A ball-throwing robot's body hangs on two M6 studs and is clamped by wing nuts, 12 mm across the base and 8 high. Its flange drops over each stud through a slot 6.8 wide, open at the bottom: the slot ends 3.4 above the stud's centre and runs 16 below it. This part lies between nut and flange, spreads about 800 N of hand-tight clamping over the slot's edges, and must not turn with the nut. The stud stands 12.7 out of the flange's face. It is used indoors, and 10,000 are needed a year.

The nut's base overlaps the slot by only 2.6 mm on each side, so the washer is a plate 20 x 22. About 340 mm² of it bears on the flange, and 800 N gives 2.4 MPa, which ABS carries easily. At 3 mm thick it leaves 9.7 mm of stud for an 8 mm nut.

A small block on its back, 6 wide, 2.5 high and 2 deep, sits in the slot below the stud with 0.4 play on each side and stops the washer turning. The hole is 6.6 for the M6 stud. A stamped steel washer would need a bent tongue to do the same. Injection moulding gives plate, hole and block in one shot, from a simple mould that parts at the bearing face.

CAD program (build123d, mm):

```python
"""Clip washer."""

from build123d import *

DRAFT = 1
RIB_DRAFT = 0.6
STUD_D = 6
STUD_HOLE = 6.6
CLIP_WASHER = (20, 22, 3)


def drafted(sketch, start, end, angle=DRAFT, on=Plane.XY):
    """The sketch at the height start, drawn in by the draft angle toward the height end."""
    solids = []
    for face in sketch.faces():
        with BuildPart() as body:
            extrude(face, abs(end - start), dir=(0, 0, end - start))
            if angle:
                draft(body.faces().filter_by(lambda f: abs(f.normal_at().Z) < 0.5), Plane.XY, angle if end > start else -angle)
        solids.append(body.part.solid().moved(on.location * Pos(0, 0, start)))
    return Part(solids)


def posts(places, diameter, start, end, angle=RIB_DRAFT, on=Plane.XY):
    with BuildSketch() as circles:
        with Locations(*places):
            Circle(diameter / 2)
    return drafted(circles.sketch, start, end, angle, on)


def pins(places, diameter, start, end, on=Plane.XY):
    return posts(places, diameter, start, end, 0, on)


def outline(corners, radii=0):
    """A polygon with rounded corners: one radius for all, or one for each."""
    anticlockwise = sum(a[0] * b[1] - a[1] * b[0] for a, b in zip(corners, [*corners[1:], corners[0]])) > 0
    with BuildSketch() as shape:
        Polygon(*(corners if anticlockwise else corners[::-1]), align=None)
        for corner, radius in zip(corners, radii if isinstance(radii, (list, tuple)) else [radii] * len(corners)):
            if radius:
                fillet(shape.vertices().sort_by_distance((*corner, 0))[0], radius)
    return shape.sketch


def oblong(x0, x1, y0, y1, radius=0):
    return outline([(x0, y0), (x1, y0), (x1, y1), (x0, y1)], radius)


width, height, thick = CLIP_WASHER
with BuildPart() as washer:
    extrude(oblong(-width / 2, width / 2, -height / 2, height / 2, 3), thick, taper=DRAFT)
    add(drafted(oblong(-STUD_D / 2, STUD_D / 2, 1 - height / 2, 3.5 - height / 2, 0.5), 0, -2))  # the clip, which sits in the flange's slot
    add(pins([(0, 0)], STUD_HOLE, 0, thick), mode=Mode.SUBTRACT)

result = washer.part
```
